On a mower deck the engine stands on a bridge, with belts and pulleys running beneath it. The bridge is open at its left and right ends. This guard closes one end, so that neither a hand nor a branch reaches the belts.

Datum: the bridge's end at x = 0 with x outward, the deck's top at z = 0, y = 0 in the middle.

- The bridge's side walls have their outer faces at y = ±190 and reach z = 130.
- The bends at the walls' feet swell outward up to z = 9.5.
- Each side wall has an M6 thread at x = −20, z = 70.
- The deck's hangers stand at x = 60.
- The nearest belt runs at x = −22, from z = 24 up.
- No gap larger than 8 mm, so that no finger reaches that belt (ISO 13857 asks for at least 20 mm behind such a slot).
- It comes off whenever belts are changed.
- Vibration from the engine; wet clippings.

Yearly quantity: 400.

The guard carries no load except a knock, so thin sheet is enough: 1.52 mm DC01, laser cut, folded twice into a U and powder coated.

The end panel spans the bridge, and its outer face stands only 3 mm beyond the bridge's end, far from the hangers. The two sides reach back 36 mm along the bridge's walls. That puts the screw holes 16 mm from the sheet's edge, and the overlap closes the corners.

The inside is 382 mm wide, 2 mm more than the bridge over its walls. Exactly the bridge's 380 mm would be too tight: with ±0.5 mm on each of the two folded pieces and about 0.3 mm of paint in all, the cover could come out 1.3 mm too narrow to go on. At 382 mm at least 0.7 mm is left, and the screws draw the sides in. The 6.6 mm holes at x = −20 and z = 70 take up the folding tolerance along the walls only. Two screws release the cover, which then slides straight off.

The sides run from z = 12 to z = 130, so their lower edge clears the swell of the foot bends at 9.5 mm. Beneath the end panel a gap of 12 mm would be 4 mm too large: a finger would pass it and reach the belt, 25 mm behind the panel's outer face. So the end panel alone reaches down to z = 5, between its two bends, and leaves a gap of 5 mm. It stands beyond the bridge's end, so the swell is not in its way. Under the bends themselves, the ends of the bridge's walls bar the way.

The part in CadQuery (millimetres):

```python
"""Belt cover. Origin on the deck, at the end of the engine mount."""

import cadquery as cq

SHEET = 1.52
CLEAR = {3: 3.4, 4: 4.5, 5: 5.5, 6: 6.6, 8: 9, 10: 11, 12: 13.5, 16: 17.5}
MOUNT_X = 325
MOUNT_Y = 190
MOUNT_HEIGHT = 130
COVER_SCREW = (MOUNT_X - 20, 70)
COVER_PLAY, COVER_SIDE_Z, COVER_END_Z = 1, 12, 5  # play at each wall of the mount; lower edges of the sides and of the end panel


def block(length, width, radius):
    """A block from the open end of the cover, with its two far upright edges rounded."""
    return (
        cq.Workplane("XY", origin=(-36, 0, COVER_SIDE_Z))
        .box(length, width, MOUNT_HEIGHT - COVER_SIDE_Z, centered=(False, True, False))
        .edges("|Z and >X")
        .fillet(radius)
    )


half = MOUNT_Y + COVER_PLAY + SHEET
cover = block(36 + 2 * SHEET, 2 * half, 2 * SHEET).cut(block(36 + SHEET, 2 * (half - SHEET), SHEET))

end_panel = cq.Workplane("XY", origin=(1.5 * SHEET, 0, COVER_END_Z)).box(
    SHEET, 2 * (half - 3 * SHEET), COVER_SIDE_Z - COVER_END_Z, centered=(True, True, False)
)  # keeps fingers out; it ends just short of the bends
cover = cover.union(end_panel)

screw_holes = (
    cq.Workplane("XZ")
    .center(COVER_SCREW[0] - MOUNT_X, COVER_SCREW[1])
    .circle(CLEAR[6] / 2)
    .extrude(half, both=True)
)

result = cover.cut(screw_holes)
```
